This platform carries everything on a small balancing robot. Datum: its centre, x right, y back, in mm. It sits inside a body 171 x 126 inside.

From below, leg tenons 3 (x) by 14 (y) enter at (±30.7, 0). Their brackets take M3 at (±46.2, 0) and (±57.2, 0), and the two legs must line up.

M3 on top: controller (−17.2, −33), (−22.3, 19), (−50.3, 19); driver (68, −40), (68, 24), (32, 24), (32, −19); sensor (±7.6, −20.7).

M7 potentiometer bushes at x = 0, 23 and 46, y = −53, each with a 2.4 x 0.9 tab 7.8 behind. M6 switch bush at (4, 20), with a 2.4 x 0.5 tab 6.4 behind. Two 1.3 mm leads pass at (47.5, 14) and two at (−47.5, −14).

Soldered boards stand 3 mm above it. A 10 N side knock arrives 123 mm below. Keep it well under 100 g. One a year.

The legs line up only as well as their two slots do, so I want every opening cut from one datum. That suits a flat plate, routed and drilled in one set-up.

I choose 2 mm phenolic laminate. At 170 x 125 mm it weighs about 170 x 125 x 2 x 0.0014 = 60 g and insulates under the solder joints. Aluminium of the same size would weigh about 115 g and could short them. The outline leaves 0.5 mm all round inside the body.

The slots are 3.1 x 14.1 mm, 0.1 mm over the tenon. A round cutter can't leave a square corner, so each corner gets a 1.6 mm relief hole.

M3 holes are 3.4 mm. One 7.3 mm size serves both the M7 bushes and the pairs of leads, and one 3 mm size serves all four locating tabs. The switch gets 6.2 mm.

The side knock brings 10 x 0.123 = 1.2 N m. The laminate next to the slots is where I'd test it.

The model, in FreeCAD:

```python
"""Deck."""

import FreeCAD as App
import Part
from FreeCAD import Vector
import math

DECK_W, DECK_D, LAMINATE = 170, 125, 2
DECK_CORNER = 1
M3_CLEAR, PANEL_HOLE, TAB_HOLE = 3.4, 7.3, 3  # the middle one takes an M7 bush, or a pair of motor leads
CARD = 0.5
BLOCK_T = 4
LEG_X = 39.5
SHIN_W = 32
BOX_T = 18.8
MOTOR_X = LEG_X + SHIN_W / 2 - CARD - BLOCK_T - BOX_T  # outer face of the leg's tenon
STRIP_T = 3
TENON_W = 14
TENON_PLAY = 0.1
RELIEF = 1.6
ANGLE_BOLTS = (14, 25)  # from the tenon's outer face, with room for a spanner between the nuts
LEAD_HOLE = (47.5, 14)
POT_X, POT_PITCH, POT_Y = 0, 23, -53
POTS = [(POT_X + k * POT_PITCH, POT_Y) for k in range(3)]
POT_TAB = 7.8
SWITCH_AT, SWITCH_HOLE, SWITCH_TAB = (4, 20), 6.2, 6.4
UNO_AT = (-14.7, -47)
UNO_HOLES = [(14, 2.5), (66, 7.6), (66, 35.6), (15.2, 50.8)]
SENSOR_AT = (0, -26)
SENSOR_HOLES = [(-7.6, 5.3), (7.6, 5.3)]
DRIVER_AT = (50, -8)
DRIVER_HOLES = [(18, -32), (18, 32), (-18, 32), (-18, -11)]


def shifted(origin, points):
    return [(origin[0] + x, origin[1] + y) for x, y in points]


def uno_spot(x, y):
    """Where a point of the controller lies on the deck."""
    return UNO_AT[0] - y, UNO_AT[1] + x


DECK_BOLTS = [(side * (MOTOR_X + x), 0) for side in (1, -1) for x in ANGLE_BOLTS]
UNO_BOLTS = [uno_spot(*hole) for hole in UNO_HOLES[:3]]
DRIVER_BOLTS = shifted(DRIVER_AT, DRIVER_HOLES)
SENSOR_BOLTS = shifted(SENSOR_AT, SENSOR_HOLES)
MORTISES, MORTISE = [(side * (MOTOR_X - STRIP_T / 2), 0) for side in (1, -1)], (STRIP_T + TENON_PLAY, TENON_W + TENON_PLAY)
DECK_HOLES = {
    M3_CLEAR: DECK_BOLTS + UNO_BOLTS + SENSOR_BOLTS + DRIVER_BOLTS,
    PANEL_HOLE: POTS + [LEAD_HOLE, (-LEAD_HOLE[0], -LEAD_HOLE[1])],
    SWITCH_HOLE: [SWITCH_AT],
    TAB_HOLE: shifted((0, POT_TAB), POTS) + shifted((0, SWITCH_TAB), [SWITCH_AT]),
}


def mortise(x, y):
    """A mortise's cutter, with a round relief at each corner."""
    w, d, r = MORTISE[0] / 2, MORTISE[1] / 2, RELIEF / 2
    k = r * math.sqrt(0.5)
    arcs = []
    for a, b in ((1, 1), (-1, 1), (-1, -1), (1, -1)):
        start = Vector(x + a * w, y + b * (d - r), 0)
        middle = Vector(x + a * (w + k), y + b * (d + k), 0)
        end = Vector(x + a * (w - r), y + b * d, 0)
        if a != b:
            start, end = end, start
        arcs.append(Part.Arc(start, middle, end).toShape())
    edges = []
    for i, arc in enumerate(arcs):
        before = arcs[i - 1]
        edges.append(Part.makeLine(before.valueAt(before.LastParameter), arc.valueAt(arc.FirstParameter)))
        edges.append(arc)
    return Part.Face(Part.Wire(edges)).extrude(Vector(0, 0, LAMINATE))


deck = Part.makeBox(DECK_W, DECK_D, LAMINATE, Vector(-DECK_W / 2, -DECK_D / 2, 0))
deck = deck.makeFillet(DECK_CORNER, [e for e in deck.Edges if e.BoundBox.ZLength > LAMINATE / 2])

cutters = [mortise(x, y) for x, y in MORTISES]
for d, spots in DECK_HOLES.items():
    for x, y in spots:
        cutters.append(Part.makeCylinder(d / 2, LAMINATE, Vector(x, y, 0)))

result = deck.cut(cutters)
Part.show(result)
```
